- Earths a pair of uplink cages to a switch's front panel and closes the gap round them to radio noise.
- Datum: mouth plane of the cages.
- The cages together measure 29.2 x 25.4 outside, with corners of 0.6 radius. The collar is welded to them.
- Panel window: 30.2 x 26.4, bare edges, reaching from 0.4 to 1.4 behind the mouths. The cages enter it from behind.
- Under the cages, the circuit board's edge is 8.9 behind the mouths.
- The cages can sit up to 0.35 off centre sideways.
- 30,000 a year, indoors, 0 to 45 °C.

A gap of 0.5 mm has to be bridged on four sides by something that yields easily. The collar is a comb of 0.1 mm phosphor bronze, stamped with its fingers arched, wrapped on a multi-slide and nickel plated after welding.

Its 22 fingers, six along the top and bottom and five up each side, are 4 mm wide with slits of 0.6 mm. They rise 0.64 mm, so a centred window presses them by 0.14. The crowns lie 0.9 mm behind the mouths, in the middle of the window's edge, and the tips drop to 0.3 mm to lead in.

With the cages 0.35 mm off centre, one side has to yield 0.49 mm: 1.5 x 110,000 x 0.1 x 0.49 / 5.1² = 310 MPa, which spring strip stands as long as the tips are free. The opposite upright side then loses contact, while the other three hold.

In a window of 30.2 x 26.4 mm the upright sides can't do this, and the collar misses that need. The gap on the tight side shrinks to 0.15 mm, so the 0.3 mm tips strike the back of the panel instead of entering; they enter only up to 0.2 mm off centre. The tips also stand only 0.2 mm clear of the cages and land on them after 0.16 mm of press; pressing on to 0.49 mm would bend the crowns for good. No other height of finger cures it: a tip of 0.1 mm strip that enters a 0.15 mm gap has at most 0.05 mm under it, while a crown that touches a centred window has to yield at least 0.35 mm.

The lead engineer therefore has to decide, before the collar is made, whether the panel window may grow to 32.0 x 28.2 mm about the same centre. Every finger would then rise to 1.6 mm at the crown and 0.95 mm at the tip, which can't enter the present window. The tightest gap would be 1.05 mm, which lets those tips in. Pressed by 0.55 mm, at 350 MPa, they would sink 0.55 x (1 + 1.5 x 0.9 / 5.1) = 0.70 mm of the 0.85 mm under them.

The fingers above and below stay free in a centred window: pressed by 0.14 mm, their tips sink 0.14 x (1 + 1.5 x 0.9 / 5.1) = 0.18 mm of the 0.2 mm under them. Crowns pressed by 0.2 mm would sink the tips 0.25 mm and land them. A slightly thicker board still lands the upper ones; from there they are stiff, and their crowns could bend. A board more than 0.14 mm off its thickness also takes the fingers above or below out of contact. Tips 0.4 mm high would have more room under them, but a 1.6 mm board may be 0.16 mm too thick, and the 0.34 mm gap then left above would stop them. The larger window would cure this too: that gap would be 1.24 mm, which the 0.95 mm tips enter; pressed by 0.36 mm, they would sink 0.46 mm and stay free.

The collar is 8.5 mm deep and ends 0.4 mm short of the board.

The part in CadQuery (millimetres):

```python
"""Cage collar."""

import cadquery as cq

FIT = 0.1
WINDOW_PLAY = 0.5
FINGER_ROOT, FINGER_CROWN, FINGER_TIP, FINGER_PRESS = -5.5, -0.9, 0.3, 0.15  # springs that earth the ports to the windows' bare edges
FOIL = 0.3
SFP_W = 14
CAGE_H = 25.4
CAGES_W = 2 * (SFP_W + 2 * FOIL)
COLLAR_T, COLLAR_R, COLLAR_L, COLLAR_BAND = 0.1, 2 * FOIL, 8.5, 2.5  # spring band round both mouths
COLLAR_FINGER, COLLAR_PITCH, COLLAR_FINGERS = 4, 4.6, (6, 5)  # fingers across, upright


def finger_path(start, z, t):
    """Middle line of a free finger, toward the mouth; z = 0 is the outside of the port."""
    return [(start, z), (FINGER_ROOT, z), (FINGER_CROWN, WINDOW_PLAY + FINGER_PRESS - t / 2), (0, FINGER_TIP - t / 2)]


def beside(path, distance):
    """Path moved to its left by distance, with sharp corners."""
    points = [cq.Vector(*p) for p in path]
    normals = [cq.Vector(0, 0, 1).cross(b - a).normalized() for a, b in zip(points, points[1:])]
    moved = [
        p + (m + n) * (distance / (1 + m.dot(n)))
        for p, m, n in zip(points, normals[:1] + normals, normals + normals[-1:])
    ]
    return [(p.x, p.y) for p in moved]


def block(width, height, radius):
    """Rounded block as deep as the band, round the middle of the cages."""
    return (
        cq.Workplane("XZ", origin=(0, root, CAGE_H / 2))
        .rect(width, height)
        .extrude(COLLAR_BAND)
        .edges("|Y")
        .fillet(radius)
    )


t, r, root = COLLAR_T, COLLAR_R, COLLAR_BAND - COLLAR_L

# One finger, bent up at its root and down at its crown
path = finger_path(root, t / 2, t)
upper, lower = beside(path, t / 2), beside(path, -t / 2)
finger = (
    cq.Workplane("YZ", origin=(-COLLAR_FINGER / 2, 0, 0))
    .polyline(lower + upper[::-1])
    .close()
    .extrude(COLLAR_FINGER)
)
for corner, radius in [(upper[1], r), (lower[1], r + t), (upper[2], r + t), (lower[2], r)]:
    finger = finger.edges(cq.selectors.NearestToPointSelector((0, *corner))).fillet(radius)

# The band, with its seam under the cages
collar = (
    block(CAGES_W + 2 * t, CAGE_H + 2 * t, r + t)
    .cut(block(CAGES_W, CAGE_H, r))
    .cut(cq.Workplane("XY", origin=(0, root - COLLAR_BAND / 2, 0)).box(2 * FIT, 2 * COLLAR_BAND, 4 * t))
)

sides = [((0, 0, CAGE_H), 0), ((CAGES_W / 2, 0, CAGE_H / 2), 90), ((0, 0, 0), 180), ((-CAGES_W / 2, 0, CAGE_H / 2), 270)]
for (at, turn), count in zip(sides, 2 * COLLAR_FINGERS):
    side = cq.Location(cq.Vector(*at), cq.Vector(0, 1, 0), turn)
    for i in range(count):
        x = (i - (count - 1) / 2) * COLLAR_PITCH
        collar = collar.union(cq.Workplane(obj=finger.val().moved(side * cq.Location(cq.Vector(x, 0, 0)))))

result = collar
```
